Operators refill a screw hopper through an opening in the machine's flat roof. This part covers the opening and lets them see how full the hopper is.

Datum: the hinge pin's line at mid-width, on the roof. Distances run forward from it.
- Opening: 140 mm wide, from 11.5 to 89.5 mm.
- Two butt hinges. Their fixed leaves lie on a strip 4 mm above the roof, and their moving leaves come at the same height. Four M2.5 screws enter from above at 6.6 mm, 62.5 and 82.5 mm to each side. The screws reach 3.1 mm below the leaf.
- The fixed strip begins 0.5 mm behind the pin's line.
- A knob with an M3 stud stands at 99.5 mm on the middle line. The roof has a 9 mm hole there for its nut.
- The carrying handle's mounts begin at 110 mm; the roof is 182 mm wide.
- It opens by 170 degrees, by hand.
- 1,200 a year.

The level must show through, so the lid is a flat sheet of smoked acrylic, cut by laser. Its thickness follows from the hinges: their leaves lie 4 mm above the roof, so 4 mm sheet rests on the roof when shut.

I make it 178 mm wide and 106 mm deep. It overlaps the opening by 19 mm at the sides, 17 mm in front and 11 mm behind. It ends 0.5 mm ahead of the pin's line, which leaves 1 mm to the fixed strip, and 3.5 mm before the handle's mounts.

Threads cut straight into acrylic would crack or strip under a lid that is opened daily. Four 3.5 mm holes go right through instead and take brass M2.5 inserts, as long as the sheet is thick. The knob's stud passes a 3.4 mm hole in the front margin, where its nut drops into the roof's hole. Corners are rounded by 1.5 mm.

The part in CadQuery (millimetres):

```python
"""Lid."""

import cadquery as cq

CLEAR = {1.6: 1.8, 2: 2.4, 2.5: 2.9, 3: 3.4, 4: 4.5}  # clearance holes
LID_W = 178
LID_T = 4
LID_Y = (91, 197)
LID_AXIS_Y = LID_Y[1] + 0.5
LID_HINGE_X = (-72.5, 72.5)
LID_INSERT = 3.5  # knurled brass inserts M2.5, set hot
LID_HINGE = (30, 22, 0.9, 3.7, 6.6, 10, 2.8)  # length, open width, leaf, knuckle, holes from the pin and from the middle, hole
KNOB_Y = 98


def hinge_holes(hinge, centres):
    """Where a leaf's screws stand along the pin."""
    return [x + k * hinge[5] for x in centres for k in (-1, 1)]


lid = (
    cq.Workplane("XY")
    .box(LID_W, LID_Y[1] - LID_Y[0], LID_T, centered=(True, False, False))
    .edges("|Z")
    .fillet(1.5)
    .translate((0, LID_Y[0] - LID_AXIS_Y, 0))
)
lid = (
    lid.pushPoints([(x, -LID_HINGE[4]) for x in hinge_holes(LID_HINGE, LID_HINGE_X)])
    .circle(LID_INSERT / 2)
    .cutBlind(LID_T)
)
lid = (
    lid.pushPoints([(0, KNOB_Y - LID_AXIS_Y)])
    .circle(CLEAR[3] / 2)
    .cutBlind(LID_T)
)

result = lid
```
